The outer half of a helmet's nape dial closes a channel in which two band tails slide, and holds the dial's setting. The channel curves about an upright axis; the cover's inner face belongs at 93.8 mm radius and the housing's back lies at 88.4 mm. Four slots through the housing, 5.4 mm wide and reaching from 11.7 to 14.0 mm above and below the dial's axis, 21 mm to each side, are there for fastening without tools. A pinion of 14.6 mm diameter passes through the middle. Its two springy pawls turn outside, their tips 13.4 mm from the axis, and each must be held against 10 N in the loosening direction and click past every 15° in the other. A knob covers them, hollowed to 30.4 mm diameter, with the hollow's ceiling at 98.8 mm radius and its skirt's edge at 95.8 mm. A hanging strip must also be kept on a pin 21 mm above the axis. 60,000 a year.

Nylon 6 bends far enough for snap hooks and wears well under clicking pawls, so plate, ratchet and hooks become one injection moulding.

The plate is 1.8 mm thick and 54 × 28 mm, with a tab up to 24 mm that covers the strip's pin. The hole for the pinion is 15 mm across.

Round it stands a ring of 30 mm diameter and 3 mm height, with 24 inner teeth between radii of 12.7 and 13.5 mm. One flank of each is steep and meets the pawl's end squarely; the other is a ramp.

Four hooks, 5 mm wide and 1.2 mm thick, reach through the housing and catch on its back with 0.6 mm barbs. Over 5.4 mm of free length they bend at 1.5 × 1.2 × 0.6 / 5.4² = 3.7 % strain, acceptable for a single assembly.

The part in FreeCAD (millimetres):

```python
"""Dial cover. It closes the rails, keeps the hanger on its pin, snaps into the housing and carries the ratchet ring.

Y points up and is the upright axis about which the channel curves; Z points outward along the dial's axis.
"""

import math
import FreeCAD as App
import Part
from FreeCAD import Vector

RACK_R = 92
BAND_T = 1.5
TAIL_W = 23
PLAY = 0.2
HANGER_W = 14
TAB_TOP = 24
MODULE = 1
TEETH = 12
SHIFT = 0.3
PITCH_R = MODULE * TEETH / 2
TIP_R = PITCH_R + (1 + SHIFT) * MODULE
WALL, CASE_L, CASE_W, RAIL = 1.8, 58, 32, 2.2
CHANNEL = BAND_T + 1.5 * PLAY  # half its depth
RAIL_Y = TAIL_W / 2 + PLAY
HOOK_X, HOOK_W, HOOK_T, HOOK_BARB = 21, 5, 1.2, 0.6
FLOOR = RACK_R + CHANNEL + WALL
CLICKS, RATCHET_TIP, RATCHET_ROOT, RING_D, RING_H = 24, 12.7, 13.5, 30, 3
PAWL_Y = 9.5
DRAFT = 1

UP = Vector(0, 1, 0)


def ring(inner, outer):
    """The room between two radii about the channel's upright axis."""
    start = Vector(0, -CASE_W, 0)
    return Part.makeCylinder(outer, 2 * CASE_W, start, UP).cut(
        Part.makeCylinder(inner, 2 * CASE_W, start, UP)
    )


def pawl_tip():
    return -math.sqrt((RATCHET_ROOT - 0.1) ** 2 - PAWL_Y**2)


def turned(point, angle):
    """The point turned about the dial's axis."""
    x, y = point
    c, s = math.cos(math.radians(angle)), math.sin(math.radians(angle))
    return x * c - y * s, x * s + y * c


def polygon(points):
    """A flat face with the given corners."""
    return Part.Face(Part.makePolygon(points + points[:1]))


def rounded_box(width, height, y, radius):
    """A box about x = 0 that starts at y, reaches through the curved wall and has round corners."""
    box = Part.makeBox(width, height, 11, Vector(-width / 2, y, FLOOR - 10))
    corners = [e for e in box.Edges if e.BoundBox.ZLength > 10]
    return box.makeFillet(radius, corners)


edge, catch, inner = RAIL_Y + RAIL, RACK_R - CHANNEL - WALL - 0.05, RACK_R + CHANNEL

# One hook is cut from a revolved rim by a drafted block, then mirrored to all four places
root, end = HOOK_W / 2, HOOK_W / 2 - 15 * math.tan(math.radians(DRAFT / 2))
block = polygon([
    Vector(HOOK_X - root, -CASE_W / 2, FLOOR),
    Vector(HOOK_X + root, -CASE_W / 2, FLOOR),
    Vector(HOOK_X + end, -CASE_W / 2, FLOOR - 15),
    Vector(HOOK_X - end, -CASE_W / 2, FLOOR - 15),
]).extrude(Vector(0, CASE_W, 0))
rim = polygon([
    Vector(0, edge, inner + 1),
    Vector(0, edge - HOOK_T - 0.1, inner + 1),
    Vector(0, edge - HOOK_T, catch - 1.8),
    Vector(0, edge - 0.3, catch - 1.8),
    Vector(0, edge + 0.1 + HOOK_BARB, catch - 0.3),
    Vector(0, edge + 0.1 + HOOK_BARB, catch),
    Vector(0, edge, catch),
]).revolve(Vector(0, 0, 0), UP, 360)
hook = rim.common(block)
hooks = [hook, hook.mirror(Vector(0, 0, 0), UP)]
hooks += [h.mirror(Vector(0, 0, 0), Vector(1, 0, 0)) for h in hooks]

notch = (pawl_tip() - 0.1, PAWL_Y + 0.05)
crest = (notch[0], math.sqrt(RATCHET_TIP**2 - notch[0] ** 2))

plate = rounded_box(CASE_L - 4, 2 * edge, -edge, 2)
tab = rounded_box(HANGER_W, TAB_TOP, 0, 4)
boss_r, boss_h = RING_D / 2 + 0.1, 5 + RING_H
boss = Part.makeCone(
    boss_r, boss_r - boss_h * math.tan(math.radians(DRAFT)), boss_h, Vector(0, 0, FLOOR - 5)
)
ratchet = polygon([
    Vector(*turned(p, 360 * k / CLICKS), FLOOR) for k in range(CLICKS) for p in (notch, crest)
]).extrude(Vector(0, 0, RING_H))
bore = Part.makeCylinder(TIP_R + PLAY, 5, Vector(0, 0, FLOOR - 5))

cover = (
    plate.fuse(tab)
    .common(ring(inner, FLOOR))
    .fuse(boss)
    .cut(ring(1, inner))
    .cut(ratchet)
    .cut(bore)
    .fuse(hooks)
    .removeSplitter()
)

result = cover
Part.show(result)
```
